Enclosure for a glass lifter's pump, battery and valves, 300 a year. Datum: middle of its back; x right, y up, z forward.

It sits in a frame opening of 224 x 218, with 3 mm weld fillets in the corners up to z = 38, on tabs holed at (±60, ±96).

M4 fixings through the back: tray (-73, -61.5), (5, -61.5), (-34, 98.5); pump x 35 and 83, y 4 and 96; valve (97, -55), (97, -30); manifold (25, -47.5), (42, -30.5), adjustable ±1.2 along x; cell holder (±33, -89). Fuse access: 16 mm at (-95.6, 83.5).

Side openings (y, z): 12 mm at (-39, 48), both sides; right, 19 mm at (80, 19), 8.4 mm at (8, 68).

The pump reaches z = 93.4. The 1.5 mm cover's face is level at z = 98 to y = -54, then falls 30°. Its screws: x = ±104 at y = 101, 28.5, -44 and 8 and 56 down the slope; (0, 101). A control's nut, 22 mm across flats and 25.4 mm across corners, turns at x = -86.5, 40 down the slope.

One blank of 1.5 mm sheet, laser-cut and folded into a tray, needs no tool of its own at 300 a year. At 222 x 216 mm it leaves 1 mm all round in the frame. The walls and lips end at z = 96.5, under the cover, which clears the pump by 3 mm.

The frame's weld fillets would foul square corners, so the corners are cut back up to z = 40. The slits that remain also drain and air the box.

Lips 13 mm wide stiffen the open front and carry the clinch nuts for the eleven cover screws. The nuts' 5.4 mm holes begin only 1.3 mm from the bend, less than the sheet's thickness, so if they were cut in the blank, folding would pull them oval and the nuts would grip badly. The blank therefore gets 4 mm pilot holes there, 2 mm from the bend, and they are drilled out to 5.4 mm after folding. The program builds the finished box, so when it is unfolded for the laser, these eleven holes are reduced to 4 mm. The side lips are split at the crease, so each part folds along a straight line. A round notch of 29 mm in the left lip lets the control's nut stop at any angle.

M5 studs go through the tabs, with their nuts behind, so this fixing takes no room inside. The manifold's two holes are slots, for its adjustment.

CAD program (CadQuery, mm):

```python
"""Box."""

import math
import cadquery as cq

TUBE = 38
TUBE_MID = TUBE / 2
BOSS_Y = 80
TAB_X, TAB_Y = 60, 96
SHEET, BEND_R = 1.5, 1.5
CORNER = SHEET + BEND_R
SEAM = 0.2
BOX_W, BOX_H, BOX_DEPTH = 222, 216, 98
BOX_LIP = 13
RELIEF = TUBE + 2  # up to here the corners are cut back, clear of the frame's 3 mm fillet welds
CREASE_Y = -54
SLOPE = 30
WALL_TOP = BOX_DEPTH - SHEET - CORNER
WALL_CREASE_Y = CREASE_Y + (SHEET + CORNER) * math.tan(math.radians(SLOPE / 2))
WALL_LOW = WALL_TOP - (BOX_H / 2 + WALL_CREASE_Y) * math.tan(math.radians(SLOPE))
SLOPE_LIP, NUT_NOTCH = 61, 29  # the left lip is notched, so that the grip button's nut may stop at any angle
SCREW_X, SCREW_ROWS, STRIP_ROWS = 104, (101, 28.5, -44), (-8, -56)
FACE_SCREWS = [(side * SCREW_X, y) for side in (-1, 1) for y in SCREW_ROWS] + [(0, SCREW_ROWS[0])]
STRIP_SCREWS = [(side * SCREW_X, y) for side in (-1, 1) for y in STRIP_ROWS]
M4_CLEAR = 4.5
CLINCH_HOLE = 5.4
STUD_D = 5
CONTROL_X, CONTROL_PITCH, CONTROL_Y = -86.5, 36.5, -40
CONTROLS = [(CONTROL_X + k * CONTROL_PITCH, CONTROL_Y) for k in range(4)]
BATTERY, BATTERY_AT = (94, 151, 65), (-34, 18.5)  # 12 V 7 Ah block, lying on its side; it lifts straight out between the box's lips
BATTERY_PLAY = 0.5
TRAY_X = BATTERY[0] / 2 + BATTERY_PLAY + SHEET
TRAY_SCREWS = [(-39, -80), (39, -80), (0, 80)]
BOARD_AT = (20, 38)
BOARD_THICK = 1.6
STANDOFF = 6
CELL_AT = (0, -89)
HOLDER_PITCH = 66
PUMP_AT = (59, 64)
PUMP_FEET = [(x, y) for x in (-24, 24) for y in (-60, 32)]
FEED_Y, FEED_Z = -39, 48  # the feeds lie just over the uprights, and leave the handles free
MANIFOLD = 25
MANIFOLD_AT = (33.5, FEED_Y)
MANIFOLD_SCREW = 8.5
MANIFOLD_SET = 2.5  # its slots take up the turn by which the filter's two threads are clocked
FILTER_LENGTH = 40
VALVE_W = 22
FILTER_X = MANIFOLD_AT[0] + (MANIFOLD + FILTER_LENGTH) / 2
VALVE_X = FILTER_X + (FILTER_LENGTH + VALVE_W) / 2
VALVE_SCREWS = (-16, 9)
RESERVE_HOLE, GROMMET_HOLE, JACK_HOLE, JACK_AT = 19, 12, 8.4, (8, 68)
FUSE_AT, FUSE_AXIS, FUSE_HOLE = (45, 6), 6.5, 16  # the pump's fuse, 5 x 20, is changed from behind: its holder's cap faces a hole in the box's back
PANEL = cq.Plane(
    origin=(0, CREASE_Y, BOX_DEPTH),
    xDir=(1, 0, 0),
    normal=(0, -math.sin(math.radians(SLOPE)), math.cos(math.radians(SLOPE))),
)


def block(size, start, end, at=(0, 0)):
    return cq.Workplane("XY", origin=(*at, start)).rect(*size).extrude(end - start)


def angle_section(plane, leg):
    """A bend that leaves a wall's edge at the plane's origin along +v, and its leg, which runs toward -u."""
    diagonal = math.sqrt(0.5)
    section = (
        cq.Workplane(plane)
        .moveTo(0, 0)
        .threePointArc((CORNER * (diagonal - 1), CORNER * diagonal), (-CORNER, CORNER))
    )
    if leg > CORNER:
        section = section.lineTo(-leg, CORNER).lineTo(-leg, BEND_R)
    return (
        section.lineTo(-CORNER, BEND_R)
        .threePointArc((BEND_R * diagonal - CORNER, BEND_R * diagonal), (-SHEET, 0))
        .close()
    )


def moved(points, by):
    return [(x + by[0], y + by[1]) for x, y in points]


STUDS = [(x * TAB_X, y * TAB_Y) for y in (-1, 1) for x in (-1, 1)]
MANIFOLD_SCREWS = [(-MANIFOLD_SCREW, -MANIFOLD_SCREW), (MANIFOLD_SCREW, MANIFOLD_SCREW)]
FLOOR_SLOTS, VALVE_FEET = moved(MANIFOLD_SCREWS, MANIFOLD_AT), [(VALVE_X, FEED_Y + along) for along in VALVE_SCREWS]
FLOOR_SCREWS = VALVE_FEET + moved(TRAY_SCREWS, BATTERY_AT) + moved(PUMP_FEET, PUMP_AT)
HOLDER_SCREWS = moved([(side * HOLDER_PITCH / 2, 0) for side in (-1, 1)], CELL_AT)
FUSE_CAP = (BATTERY_AT[0] + SHEET - TRAY_X - STANDOFF - BOARD_THICK - FUSE_AXIS, BATTERY_AT[1] + BOARD_AT[0] + FUSE_AT[0])
WALL_HOLES = {-1: [(FEED_Y, FEED_Z, GROMMET_HOLE)], 1: [(FEED_Y, FEED_Z, GROMMET_HOLE), (BOSS_Y, TUBE_MID, RESERVE_HOLE), (*JACK_AT, JACK_HOLE)]}
END_WALL_W, END_LIP_W = BOX_W - 2 * (SHEET + SEAM), BOX_W - 2 * (BOX_LIP + SEAM)
WALL_EDGE = [(BOX_H / 2 - CORNER, CORNER), (BOX_H / 2 - CORNER, RELIEF), (BOX_H / 2, RELIEF)]
SIDE_WALL = [*WALL_EDGE, (BOX_H / 2, WALL_TOP), (WALL_CREASE_Y, WALL_TOP), (-BOX_H / 2, WALL_LOW), *((-y, z) for y, z in reversed(WALL_EDGE))]

x, y = BOX_W / 2, BOX_H / 2
down = PANEL.yDir * -1

box = (
    cq.Workplane("XY")
    .rect(BOX_W - 2 * CORNER, BOX_H - 2 * CORNER)
    .pushPoints(HOLDER_SCREWS)
    .circle(CLINCH_HOLE / 2)
    .pushPoints(FLOOR_SCREWS)
    .circle(M4_CLEAR / 2)
    .pushPoints(STUDS)
    .circle(STUD_D / 2)
    .pushPoints([FUSE_CAP])
    .circle(FUSE_HOLE / 2)
    .pushPoints(FLOOR_SLOTS)
    .slot2D(MANIFOLD_SET + M4_CLEAR, M4_CLEAR)
    .extrude(SHEET)
)

for side in (-1, 1):
    # side wall, with a level and a sloping lip
    side_bend = angle_section(cq.Plane((side * x, 0, CORNER), (side, 0, 0), (0, side, 0)), CORNER).extrude(y - CORNER, both=True)
    wall = cq.Workplane("YZ", origin=(side * (x - SHEET / 2), 0, 0)).polyline(SIDE_WALL).close()
    for hole_y, hole_z, d in WALL_HOLES[side]:
        wall = wall.moveTo(hole_y, hole_z).circle(d / 2)
    wall = wall.extrude(SHEET / 2, both=True)
    crease = cq.Vector(side * x, WALL_CREASE_Y, WALL_TOP)
    level_lip = angle_section(
        cq.Plane(crease + cq.Vector(0, SEAM, 0), (side, 0, 0), (0, -side, 0)), BOX_LIP
    ).extrude(-side * (y - WALL_CREASE_Y - SEAM))
    sloping_lip = angle_section(
        cq.Plane(crease + down * SEAM, (side, 0, 0), down * side), BOX_LIP
    ).extrude(side * SLOPE_LIP)
    box = box.union(side_bend).union(wall).union(level_lip).union(sloping_lip)

    # end wall; its bend is short enough for the punch to pass between the lips, and the slits beside it drain and air the box
    end_bend = angle_section(cq.Plane((0, side * y, CORNER), (0, side, 0), (-side, 0, 0)), CORNER).extrude(END_LIP_W / 2, both=True)
    end_at = (0, side * (y - SHEET / 2))
    box = (
        box.union(end_bend)
        .union(block((BOX_W - 2 * CORNER, SHEET), CORNER, RELIEF, at=end_at))
        .union(block((END_WALL_W, SHEET), RELIEF, WALL_TOP if side > 0 else WALL_LOW, at=end_at))
    )

top_lip = angle_section(cq.Plane((0, y, WALL_TOP), (0, 1, 0), (1, 0, 0)), BOX_LIP).extrude(END_LIP_W / 2, both=True)
box = box.union(top_lip).union(block((END_LIP_W, SHEET), WALL_LOW, WALL_LOW + CORNER, at=(0, SHEET / 2 - y)))

# 4 mm pilots in the blank, drilled out after folding
face_holes = (
    cq.Workplane("XY", origin=(0, 0, BOX_DEPTH))
    .pushPoints(FACE_SCREWS)
    .circle(CLINCH_HOLE / 2)
    .extrude(-(2 * SHEET + 1))
)
strip_holes = cq.Workplane(PANEL).pushPoints(STRIP_SCREWS).circle(CLINCH_HOLE / 2).extrude(-(2 * SHEET + 1))
nut_notch = cq.Workplane(PANEL).pushPoints(CONTROLS[:1]).circle(NUT_NOTCH / 2).extrude(-(2 * SHEET + 1))
box = box.cut(face_holes).cut(strip_holes).cut(nut_notch)

result = box
```
